In the swinging wrist joint of a welding robot, a 6 mm cable lies in a flat coil above a steel clamp ring and then dives through the ring's middle; this part gives the coil a smooth floor, so that it doesn't rub on screw heads as the joint turns 140 degrees each way. From the ring's outer face as datum, the ring is 67 mm across and 6 mm thick with a 24 mm bore, and six button heads, 9.5 mm across and 2.75 high, stand on a 34 mm circle. A stop lug on the ring reaches out to a radius of 40.5 mm. It swings in the 83 mm bore of a fixed cover, whose face is flush with the ring's, so that a slot 8 mm wide and 6 deep runs round the ring; a sector of the cover, which stops the lug, comes in to 71 mm across. The cap over the coil has screw bosses that come in to a radius of 40.6 mm. The coil's underside begins 5 mm above the ring's face and its mean radius varies between 24 and 37 mm; the joint is dry, and 1,500 guides are needed a year.

The cable slides on this part for the robot's whole life without grease, so I choose acetal: it is slippery, wears little and is springy enough to be pressed in. Moulding makes it in one shot.

It is a shallow disc, 78 mm across and 4.6 high. The top is 1.5 mm thick, which leaves a hollow 3.1 mm high over heads of 2.75. A 1.5 mm skirt, 66 mm across, stands on the ring's face just inside its edge and carries the top, which runs on past it as a brim. The skirt's outside widens a little toward the brim, so that it leaves the lower half of the mould.

There is no room for screws of its own. A neck 5 mm long and 24.08 mm across is pressed into the 24 mm bore, with a tapered tip to start it. The neck passes the screw heads by about 0.2 mm, so it can't be thicker outside; inside it is 22 mm, which leaves the 6 mm cable plenty of room.

Both upper edges are rounded, the inner one to 2 mm and the brim's to 1, since the cable bends over the inner one and can hang over the outer one.

The brim is there for the coil at its widest. At a mean radius of 37 mm the cable lies from 34 to 40, wholly past the skirt's edge at 33; if the disc ended there, the cable could drop into the slot round the ring, where the stop lug would crush it. The brim reaches out to 39, which leaves only 2.5 mm of the slot open, and clears the cap's bosses by 1.6. It doesn't pass the cover's stop sector, so the guide is pressed in after the cover is on and before the cable is threaded.

The model, in CadQuery:

```python
"""Coil guide."""

import cadquery as cq

# the coil's floor, over the clamp ring's screws and the slot round it
D, BRIM, HIGH, WALL, NECK, BORE, DEEP, TIGHT = 66, 78, 4.6, 1.5, 24, 22, 5, 0.08


def turned(profile):
    """A profile of (diameter, height) revolved about the plane's normal."""
    points = [(d / 2, h) for d, h in profile]
    return cq.Workplane("XZ").polyline(points).close().revolve(360, (0, 0, 0), (0, 1, 0))


def coil_guide():
    """Its skirt stands on the clamp ring at z = 0, and its neck is pressed into that ring's bore. The skirt widens toward the brim, to leave the mould."""
    neck, skirt, under, draft = NECK + TIGHT, D - 2 * WALL, HIGH - WALL, 0.15
    form = turned([(BORE + draft, -DEEP), (neck - 0.4, -DEEP), (neck, 0.6 - DEEP), (neck, 0), (D, 0), (D + draft, under),
                   (BRIM, under), (BRIM - draft, HIGH), (BORE + draft, HIGH), (BORE, 0)])
    for k, r in ((0, 2), (-1, 1)):  # the bore's upper edge, and then the brim's
        form = form.faces(">Z").edges(cq.selectors.RadiusNthSelector(k)).fillet(r)
    room = turned([(neck, 0), (skirt, 0), (skirt - draft, under), (neck + draft, under)])
    return form.cut(room)


result = coil_guide()
```
